This part holds one drive motor of a tabletop robot; the wheel sits straight on the motor's shaft. Take the middle of the motor's back as datum, y outward along the shaft, z up, mm.

The motor is a NEMA 17, 42.3 square and 34 long, with screws through its back on a 31 square. The wheel's middle is at y 54 and pushes up with 33 N when someone leans on the robot. The motor gives off 2.1 W, and no plastic may touch it.

Below, at z −31, is a plastic floor with 4.0 pegs, 2.5 high, at (±16, 14); M3 screws come up through it at (±8, 14) and need threads. Above, at z 22, is the underside of a plastic plate; an M3 screw passes up through it at (0, −13).

Twenty a year, indoors.

An overhung wheel makes 33 N × 54 mm = 1.8 N m. Held by the floor alone, that would bend the plastic, so the bracket reaches both floor and upper plate, 51 mm apart between its foot and tab. Each then takes 26 to 43 N sideways, depending on which of them holds the bracket down.

Aluminium also spreads the motor's heat. I take 2 mm sheet, laser-cut and bent twice, which needs no tool for twenty pieces. The web is 42 mm wide, as the motor. The foot bends outward under the motor, the tab inward to its screw. If it is the foot, 26 N × 14.5 mm plus 33 N × 15 mm over 23.5 mm³ gives about 37 MPa across the lower motor screws, far below yield.

The tab is 18 mm wide and cut free by two round-ended reliefs, so that it bends without tearing the web. All four holes in the foot are 4.2 mm: two fit the pegs, two take pressed-in M3 nuts, since 2 mm of aluminium holds too little thread.

CAD program (CadQuery, mm):

```python
"""Motor bracket. Screwed to a motor's back on its 31 mm NEMA 17 square. Foot and tab pass the wheel's load to floor and upper plate, and the sheet spreads the motor's heat."""

import cadquery as cq

TYRE_D = 100
AXLE_Z = TYRE_D / 2
M3_CLEAR = 3.4
CLINCH_HOLE = 4.2
MOTOR_L = 34
MOTOR_HOLE_PITCH = 31
MOTOR_Y = 63  # front face
MOTOR_BACK = MOTOR_Y - MOTOR_L
MOUNT_T, MOUNT_BEND, MOUNT_W, MOUNT_CORNER = 2, 2, 42, 2
MOUNT_FOOT, MOUNT_HOLE_Y, MOUNT_NUT_X, MOUNT_PEG_X = 21, 14, 8, 16
MOUNT_TAB_W, MOUNT_TAB_L, MOUNT_RELIEF = 18, 18.5, 2
FLOOR_Z, CHASSIS_TOP = 16, 76
WALL = 3  # floor and walls
FLOOR_TOP = FLOOR_Z + WALL
BRIDGE_T = 4
BRIDGE_Z = CHASSIS_TOP - BRIDGE_T
NECK_SCREW_Y = 16
MOTOR_HOLES = [(a * MOTOR_HOLE_PITCH / 2, b * MOTOR_HOLE_PITCH / 2) for a in (-1, 1) for b in (-1, 1)]
MOUNT_HOLES = [(side * x, MOUNT_HOLE_Y) for x in (MOUNT_NUT_X, MOUNT_PEG_X) for side in (-1, 1)]

MOUNT_LOW, MOUNT_TOP = FLOOR_TOP - AXLE_Z, BRIDGE_Z - AXLE_Z
MOUNT_RELIEF_Z = MOUNT_TOP - MOUNT_BEND - MOUNT_T - MOUNT_RELIEF / 2

outside, relief = MOUNT_BEND + MOUNT_T, MOUNT_RELIEF_Z

# web and foot
bracket = (
    cq.Workplane("YZ", origin=(-MOUNT_W / 2, 0, 0))
    .polyline([
        (-MOUNT_T, MOUNT_LOW),
        (MOUNT_FOOT, MOUNT_LOW),
        (MOUNT_FOOT, MOUNT_LOW + MOUNT_T),
        (0, MOUNT_LOW + MOUNT_T),
        (0, MOUNT_W / 2),
        (-MOUNT_T, MOUNT_W / 2),
    ])
    .close()
    .extrude(MOUNT_W)
    .edges(cq.selectors.NearestToPointSelector((0, 0, MOUNT_LOW + MOUNT_T)))
    .fillet(MOUNT_BEND)
    .edges(cq.selectors.NearestToPointSelector((0, -MOUNT_T, MOUNT_LOW)))
    .fillet(outside)
    .edges("(|Y and >Z) or (|Z and >Y)")
    .fillet(MOUNT_CORNER)
)

# the tab's room and reliefs, and the motor's holes
room = (
    cq.Workplane("XZ", origin=(0, 0, (relief + MOUNT_TOP) / 2))
    .rect(MOUNT_TAB_W + 2 * MOUNT_RELIEF, MOUNT_TOP - relief)
    .extrude(MOUNT_T)
)
reliefs = (
    cq.Workplane("XZ", origin=(0, 0, relief))
    .rarray(MOUNT_TAB_W + MOUNT_RELIEF, 1, 2, 1)
    .circle(MOUNT_RELIEF / 2)
    .extrude(MOUNT_T)
)
motor_holes = cq.Workplane("XZ").pushPoints(MOTOR_HOLES).circle(M3_CLEAR / 2).extrude(MOUNT_T)
bracket = bracket.cut(room).cut(reliefs).cut(motor_holes)

tab = (
    cq.Workplane("YZ", origin=(-MOUNT_TAB_W / 2, 0, 0))
    .polyline([
        (0, relief),
        (0, MOUNT_TOP),
        (-MOUNT_TAB_L, MOUNT_TOP),
        (-MOUNT_TAB_L, MOUNT_TOP - MOUNT_T),
        (-MOUNT_T, MOUNT_TOP - MOUNT_T),
        (-MOUNT_T, relief),
    ])
    .close()
    .extrude(MOUNT_TAB_W)
    .edges(cq.selectors.NearestToPointSelector((0, -MOUNT_T, MOUNT_TOP - MOUNT_T)))
    .fillet(MOUNT_BEND)
    .edges(cq.selectors.NearestToPointSelector((0, 0, MOUNT_TOP)))
    .fillet(outside)
    .edges("|Z and <Y")
    .fillet(MOUNT_CORNER)
)

neck_hole = (
    cq.Workplane("XY", origin=(0, NECK_SCREW_Y - MOTOR_BACK, MOUNT_TOP))
    .circle(M3_CLEAR / 2)
    .extrude(-MOUNT_T)
)
foot_holes = (
    cq.Workplane("XY", origin=(0, 0, MOUNT_LOW))
    .pushPoints(MOUNT_HOLES)
    .circle(CLINCH_HOLE / 2)
    .extrude(MOUNT_T)
)

result = bracket.union(tab).cut(neck_hole).cut(foot_holes)
```
